Behind the asher's loading deck stands a fascia of 1.5 mm brushed 304 sheet. Raised cassettes reach through its opening, so the exhausted hood behind needs a rear wall and a ceiling there. Heights count from the deck's top, depths from the fascia's back face.

- Opening: 838 mm wide, top edge at 335 mm.
- Cassettes: reach 36 mm deep and 223 mm high. Operators grip them by hand.
- Deck: ends at a depth of 75 mm. It is removed separately, so nothing may rest on it.
- Sides: two flat cheeks close them, from the opening's edges to 390 mm either side of centre at the rear wall.

The piece carries no load except a wiping hand. It is in full view of the operator and is cleaned with alcohol. Quantity: 24 a year.

One sheet can form both surfaces, so no seam crosses the visible corner. I use 1.5 mm brushed 304, the same as the fascia, laser cut, folded and welded to it.

The rear wall stands 76 mm deep, 1 mm behind the deck's end and 40 mm behind the cassettes. It is 780 mm wide to meet the cheeks. From its top, at 283 mm, the ceiling rises forward to the opening's edge at 335 mm and widens from 780 to 838 mm. Above the cassette's rearmost corner that leaves about 87 mm for a hand.

The wall ends 3 mm above the deck, so neither rests on the other. There a 14 mm lip is folded to the rear. It stiffens the long free edge and turns the cut edge away from wiping hands.

Two straight folds need only standard press-brake tools, which suits 24 a year.

CAD program (FreeCAD, mm):

```python
"""Recess."""

import math
import FreeCAD as App
import Part
from FreeCAD import Vector

LEFT = Vector(-1, 0, 0)
FASCIA_Y = 340
SHEET = 1.5
PANEL_INSET = 2.5
PANEL_LIP = 14
DECK_Z = 1040
RECESS_HALF, RECESS_TOP = 419, 1375
RECESS_Y, RECESS_BACK_HALF, RECESS_BACK_TOP, RECESS_BACK_BOTTOM = 420, 390, 1323, DECK_Z + 3
FASCIA_FACE = FASCIA_Y + PANEL_INSET


def prism(corners, start, end, plane):
    """An extruded outline; a third number rounds that corner."""
    points = [Vector(c[0], c[1], start) for c in corners]
    edges, ends = [], []
    for i, (corner, point) in enumerate(zip(corners, points)):
        if len(corner) < 3:
            ends.append((point, point))
            continue
        r = corner[2]
        a = (points[i - 1] - point).normalize()
        b = (points[(i + 1) % len(points)] - point).normalize()
        half = a.getAngle(b) / 2
        first = point + a * (r / math.tan(half))
        last = point + b * (r / math.tan(half))
        middle = point + (a + b).normalize() * (r / math.sin(half) - r)
        edges.append(Part.Arc(first, middle, last).toShape())
        ends.append((first, last))
    for here, following in zip(ends, ends[1:] + ends[:1]):
        edges.append(Part.LineSegment(here[1], following[0]).toShape())
    outline = Part.Wire(Part.sortEdges(edges)[0])
    solid = Part.Face(outline).extrude(Vector(0, 0, end - start))
    solid.Placement = plane
    return solid


def folded(line, t, start, end, plane, r=None):
    """Folded sheet: line is one face, the metal lies to its left, r is the inside bend radius."""
    r = r or t
    line = [Vector(u, v, 0) for u, v in line]
    ways = [(b - a).normalize() for a, b in zip(line, line[1:])]
    near, far = [], []
    for corner, a, b in zip(line, ways[:1] + ways, ways + ways[-1:]):
        across = corner + Vector(-a.y - b.y, a.x + b.x, 0) * (t / (1 + a.dot(b)))
        radii = () if a is b else (r + t, r) if a.cross(b).z > 0 else (r, r + t)
        near.append((corner.x, corner.y, *radii[:1]))
        far.append((across.x, across.y, *radii[1:]))
    return prism(near + far[::-1], start, end, plane)


RECESS_DEEP = RECESS_Y - FASCIA_FACE - SHEET
RECESS_DROP = RECESS_TOP - RECESS_BACK_TOP


def make_recess():
    """The back wall of the recess and its sloping soffit, in one fold.

    The origin is at mid-width, where the wall's front face meets the soffit's underside:
    283 above the deck's top and 76 behind the fascia's back face. y points to the rear, z up.
    """
    section = App.Placement(Vector(0, 0, 0), App.Rotation(Vector(0, 1, 0), Vector(0, 0, 1), Vector(1, 0, 0)))
    soffit = App.Placement(Vector(0, 0, 0), App.Rotation(LEFT, Vector(0, -RECESS_DEEP, RECESS_DROP), Vector(0, RECESS_DROP, RECESS_DEEP)))
    run, foot = math.hypot(RECESS_DEEP, RECESS_DROP), RECESS_BACK_BOTTOM - RECESS_BACK_TOP
    back = folded([(-RECESS_DEEP, RECESS_DROP), (0, 0), (0, foot), (PANEL_LIP, foot)], SHEET, -RECESS_BACK_HALF, RECESS_BACK_HALF, section)
    slope = prism([(-RECESS_BACK_HALF, 1), (RECESS_BACK_HALF, 1), (RECESS_HALF, run), (-RECESS_HALF, run)], 0, SHEET, soffit)
    return back.fuse(slope).removeSplitter()


result = make_recess()
Part.show(result)
```
